When our little boat goes astern, its propeller tries to pull the shaft out of the motor. I want a stop on the front end of the shaft that prevents this. There are two motors, so two a year.

The shaft is 4.88 mm stainless and stands 7.15 mm out of a plastic sleeve bearing. The bearing's end face is the datum; it is a flange of 12 mm diameter with a 5 mm bore and water grooves, and your part runs against it with 0.15 mm of end play. The rotor has another 0.15 at the rear bearing, so the shaft floats 0.3 in all. The pull is up to 27 N at 2,900 rpm, in either direction of rotation. All of it sits in a flooded pocket, 16 mm in diameter and 21.5 deep. On one side the motor cable's socket reaches into the pocket, to 7.6 mm from the shaft's axis. It must come off with hand tools, so that the shaft can be drawn for cleaning.

The stop has to run wet against plastic, so it is stainless 316, turned, with a smooth faced end. Its 12 mm diameter covers the whole bearing flange. 27 N on roughly 75 mm² of grooved face is 0.36 MPa, which is low for water-lubricated plastic. It also leaves 2 mm round it in the pocket, and 1.6 at the cable's socket, for water to reach the bearing.

The bore is reamed to 5 mm and slides over the 4.88 shaft. At 6 mm long, plus the end play, the collar leaves 1 mm of shaft showing, so it grips on full diameter.

One M3 set screw in the middle of the length holds it. The wall of 3.5 mm gives seven turns of thread. A set screw lets the end play be set at assembly with a feeler, 0.3 mm with the rotor pushed forward against the rear bearing, and comes undone with a small key, which a pressed collar would not.

The model, in FreeCAD:

```python
"""Collar, about the shaft's axis Z. Its front end is z = 0; the end at z = 6 runs against the bearing, whose face is at z = 6.15.
AFT is only a name for +X here, which points across the shaft."""

import FreeCAD as App
import Part
from FreeCAD import Vector

SLEEVE_BORE = 5
COLLAR_D, COLLAR_LENGTH = 12, 6
AFT = Vector(1, 0, 0)
UP = Vector(0, 0, 1)


def hole(piece, at, way, d, depth):
    """A flat-bottomed hole in the piece that is being built."""
    return piece.cut(Part.makeCylinder(d / 2, depth, at, way))


collar = Part.makeCylinder(COLLAR_D / 2, COLLAR_LENGTH)
collar = hole(collar, Vector(0, 0, 0), UP, SLEEVE_BORE, COLLAR_LENGTH)
collar = hole(collar, Vector(0, 0, COLLAR_LENGTH / 2), AFT, 3, COLLAR_D)

result = collar
Part.show(result)
```
